A safety laser scanner of 1.15 kg hangs in each end of our robot, and its scan plane must lie level, 72 mm above the floor. Design what carries it on the steel door behind it.

Datum: the door's outer face, the robot's centre line and the floor. The scanner's mirror axis is 102 mm in front of the door. Its body is 112 mm wide, with M5 threads in both flanks, 35 mm behind the mirror axis, at heights of 120 and 172 mm. The door has M4 threads 30 mm either side of the centre line, at the same two heights. A camera begins 212 mm above the floor. Doors and scanners vary a little, so the tilt must be adjustable on the finished robot. 400 a year.

A tilt of 1 degree would bring the beam to the floor after 72/tan 1° = 4.1 m, so this bracket is about stiffness and levelling more than strength.

I fold a channel from 3 mm S235, laser cut and powder coated. Its inside width is 113 mm, and the two cheeks hold the scanner by both flanks, so it can't twist as it would on a single arm. The cheeks are 80 mm high and reach 82 mm from the door, 15 mm past the screws.

At 112 mm inside, the channel would have no room for its own coat: 0.08 mm of powder on each cheek would leave it about 0.16 mm too narrow for the scanner, before the folds vary at all. At 113 mm it may come out anywhere from 112.5 to 113.5 mm, measured at the screws after folding and before coating, and the coated channel is still 0.34 to 1.34 mm wider than the scanner. The M5 screws then draw the cheeks in against the flanks, by 0.67 mm each at most. Over the 67 mm from door to screws that takes about 250 N a cheek and bends it at 140 MPa, where S235 yields at 235.

In each cheek the lower hole is round, 5.5 mm, and acts as the pivot. The upper one is a slot with 4 mm of travel. Over the 52 mm between them this gives about 2 degrees either way. Four 5 mm holes in the back take the M4 screws to the door.

The model, in CadQuery:

```python
"""Scanner bracket."""

import cadquery as cq

WALL_T = 4
SHEET_T = 3
END_Y = 504
END_FACE = END_Y + WALL_T / 2
SCANNER_Y = 612
SCANNER = (112, 102)
SCANNER_ROOM = 1  # between the cheeks, for powder and folds; the scanner's screws draw them in
SCANNER_SCREWS = [(-35, 120), (-35, 172)]
SCANNER_FOOT = [(x, z) for x in (-30, 30) for _, z in SCANNER_SCREWS]
DOOR_FACE = END_FACE + WALL_T


def trough(width, length, radius):
    """A block from y = 0 with its two upright edges there rounded."""
    return (
        cq.Workplane("XY")
        .box(width, length, 80, centered=(True, False, True))
        .edges("|Z and <Y")
        .fillet(radius)
    )


cheek, reach, middle = (SCANNER[0] + SCANNER_ROOM) / 2 + SHEET_T, SCANNER_Y - DOOR_FACE, sum(z for _, z in SCANNER_SCREWS) / 2
(y, low), (_, high) = SCANNER_SCREWS

inside = trough(2 * (cheek - SHEET_T), reach - 20 - SHEET_T, SHEET_T).translate((0, SHEET_T, 0))
bracket = trough(2 * cheek, reach - 20, 2 * SHEET_T).cut(inside).translate((0, 0, middle))

screw_holes = cq.Workplane("YZ").center(reach + y, low).circle(2.75).extrude(cheek, both=True)
screw_slots = (
    cq.Workplane("YZ")
    .center(reach + y, high)
    .slot2D(4 + 5.5, 5.5)  # levels the scan plane
    .extrude(cheek, both=True)
)
foot_holes = cq.Workplane("XZ").pushPoints(SCANNER_FOOT).circle(5 / 2).extrude(-SHEET_T)

result = bracket.cut(screw_holes).cut(screw_slots).cut(foot_holes)
```
